- Job: closes one end of a vacuum ball valve's centre body and carries the pipe connection. Bore 25 mm.
- Datum: the valve's middle, with distances along the pipe.
- Body: end face at 19, 48.8 to 52 mm across. Inside it a recess 48.8 mm wide, floor at 16.65, holds an O-ring of 1.8 cord that wants 25% squeeze.
- Seat: back face at 17.9, with a heel 30.2 mm across reaching to 19.29. The heel carries another 1.8 O-ring, with the same squeeze, and must be backed up.
- Studs: four M8 at ±23 by ±23, 9 kN each, under washers 13.1 mm across.
- Connection: a welded collar, 32 mm outside, begins at 41.1. Its socket is 29 mm wide and bottoms at 45.
- Vacuum to 16 bar, up to 150 °C.
- Quantity: 4,000 a year.

Four lugs round a hollow stub would waste much bar, so the cap is investment cast in 316, turned from both ends and drilled.

A spigot, 48.7 mm across and 1 mm long, centres the cap in the body and presses the outer O-ring. Inside it a 35 mm recess, floor at 19.25, backs the seat's heel and gives its O-ring the same 1.35 mm. The joint face at 19 stops metal to metal, so tightening cannot change either squeeze.

The lugs are 10.5 mm thick, with their backs at 30 from the valve's middle. At the edge of the joint face each is 22.5 mm wide and bends under 9 kN at 6.5 mm: 58,700 / (22.5 × 10.5² / 6) = about 142 MPa. The casting yields at 205 when cold but at about 160 at 150 °C. Lugs 9 mm thick would reach 58,700 / (22.5 × 9² / 6) = about 193 MPa, a fifth over yield when hot, and would bend and ease the clamp. Under 1.6 mm washers and 6.8 mm nuts, the 78 mm studs still reach through by 39 − (30 + 1.6 + 6.8) = 0.6 mm at each end. The stud torque must be kept and the joint tested hot.

The lug flanks widen by 22° a side towards the stub. A 3 mm fillet joins the 32 mm stub to the lugs. The nose, 28.95 mm, centres the collar and bottoms in its socket for a weld from the bore.

The part in build123d (millimetres):

```python
"""End cap."""

from math import cos, hypot, radians, sin, tan
from build123d import *

BORE = 25
EDGE = 0.5
BREAK = 0.2
CAST_R = 1  # radius on cast edges
PLAY, FIT = 0.1, 0.05  # clearance of an easy and of a close fit
STUD_AT, STUD_HOLE = 23, 8.5
STUD_CIRCLE_R = hypot(STUD_AT, STUD_AT)
CORD_DEPTH = 1.35
CORD_ROOM = 2.4
BODY_END = 19
BAND_D = 53
POCKET_D = 44
SPIGOT_END = 18
RECESS_D = POCKET_D + 2 * CORD_ROOM
CAP_D, CAP_FRONT, CAP_BACK, CAP_LUG_R, CAP_LUG_TAPER, CAP_LUG_BLEND = 55, 19.5, 30, 8, 22, 2  # lugs thick enough for the studs' pull at 150 C
STUB_D, STUB_FILLET, STUB_END = 32, 3, 41
CAP_FACE_D, SPIGOT_D = BAND_D - 2 * EDGE, RECESS_D - PLAY
HEEL_D = 30.2  # of the seat; its O-ring is stretched onto it
SPIGOT_BORE, CAP_FLOOR = HEEL_D + 2 * CORD_ROOM, SPIGOT_END - PLAY + CORD_DEPTH
SOCKET_D, WELD_AT = 29, 45  # the cap's nose bottoms in the collar's socket and is welded there from the bore
NOSE_D = SOCKET_D - FIT
UP = (Align.CENTER, Align.CENTER, Align.MIN)


def boss(d, low, high, mode=Mode.ADD):
    """Adds a round on the z axis, between two heights, to the part being built."""
    with Locations((0, 0, low)):
        Cylinder(d / 2, high - low, align=UP, mode=mode)


def bore(d, low, high):
    boss(d, low, high, Mode.SUBTRACT)


def cap_form():
    """The outside of an end cap as it is cast; z runs along the pipe from the middle of the valve."""
    taper = radians(CAP_LUG_TAPER)
    tip = (STUD_CIRCLE_R + CAP_LUG_R * sin(taper), CAP_LUG_R * cos(taper))
    root = (STUB_D / 2, tip[1] + (tip[0] - STUB_D / 2) * tan(taper))
    with BuildSketch() as lug:
        with BuildLine():
            flanks = Polyline(tip, root, (root[0], -root[1]), (tip[0], -tip[1]))
            ThreePointArc(flanks @ 1, (STUD_CIRCLE_R + CAP_LUG_R, 0), tip)
        make_face()
    with BuildPart() as form:
        with BuildSketch(Plane.XY.offset(CAP_FRONT)):
            with PolarLocations(0, 4, start_angle=45):
                add(lug.sketch)
            Circle(CAP_D / 2)
            fillet(edges().filter_by(GeomType.LINE).vertices().sort_by_distance((0, 0, 0))[:8], CAP_LUG_BLEND)
        extrude(amount=CAP_BACK - CAP_FRONT)
        fillet(form.edges().filter_by(Plane.XY), CAST_R)
        boss(STUB_D, CAP_BACK, STUB_END)
        fillet(form.edges(Select.LAST).sort_by(Axis.Z)[0], STUB_FILLET)
    return form.part


with BuildPart() as cap:
    add(cap_form())
    boss(CAP_FACE_D, BODY_END, CAP_FRONT)
    boss(SPIGOT_D, SPIGOT_END, BODY_END)
    chamfer(cap.edges().sort_by(Axis.Z)[0], BREAK)
    boss(NOSE_D, STUB_END, WELD_AT)
    chamfer(cap.edges().sort_by(Axis.Z)[-1], BREAK)
    bore(SPIGOT_BORE, 0, CAP_FLOOR)
    bore(BORE, 0, WELD_AT)
    with GridLocations(2 * STUD_AT, 2 * STUD_AT, 2, 2):
        Hole(STUD_HOLE / 2)

result = cap.part
```
